- One of two legs that carry the upper body of a life-size outdoor figure.
- Datum: underside of the 6 mm base plate whose hole takes its foot; z up.
- On top, at z = 1,050, rests the chest frame. Its round spigot, 27.7 mm across, reaches 80 mm down into the leg and must be held without play, yet come out for service.
- A motor cable, 7 mm thick with a 14 mm plug, runs up inside; nothing may cross the bore.
- Boot and leg padding slide down over the leg from above, through 33 mm holes.
- Wind: up to 140 N m of bending at the foot, about 30 N m at the top.
- Rain on the outside. 800 a year.

The spigot asks for a 28 mm bore and the padding allows 33 mm outside, so drawn S235 tube of 32 x 2 mm fits both. At the foot 140 N m over 1,331 mm³ gives 105 MPa, less than half the yield strength.

A cross bolt would block the cable. Instead the top is slit on one side, and two clamp collars shut it on the spigot. Taking up the 0.3 mm of play shortens the girth by 0.9 mm, which the 3 mm slit allows easily. The slit is 120 mm long, 40 mm more than the spigot is deep, so the wall can close over the spigot's whole length. It ends in a 6 mm hole, so that no crack starts there.

The tube is sawn to 1,050 mm, drilled and slit. The bore stays uncoated, since paint would use up the play.

The part in CadQuery (millimetres):

```python
"""Leg tube."""

import cadquery as cq

LID_Z = 300
LID_T = 2
BOX_TOP = LID_Z - LID_T
STIFFENER_H = 22
LEG_D = 32
LEG_WALL = 2
FLANGE_T = 6
FLANGE_Z = BOX_TOP - STIFFENER_H - FLANGE_T
WAIST_Z = 1320
SLIT_W = 3
SLIT_L = 120
SLIT_END = 6

LEG_L = WAIST_Z - FLANGE_Z

# Drawn tube EN 10305-2. Its top is slit, so that two clamps shut it on the upright's spigot.
tube = cq.Workplane("XY").circle(LEG_D / 2).circle(LEG_D / 2 - LEG_WALL).extrude(LEG_L)

slit_plane = cq.Workplane("XZ", origin=(0, 0, LEG_L - SLIT_L))
slit = slit_plane.rect(SLIT_W, SLIT_L, centered=(True, False)).extrude(-LEG_D)
slit_end = slit_plane.circle(SLIT_END / 2).extrude(-LEG_D)

result = tube.cut(slit).cut(slit_end)
```
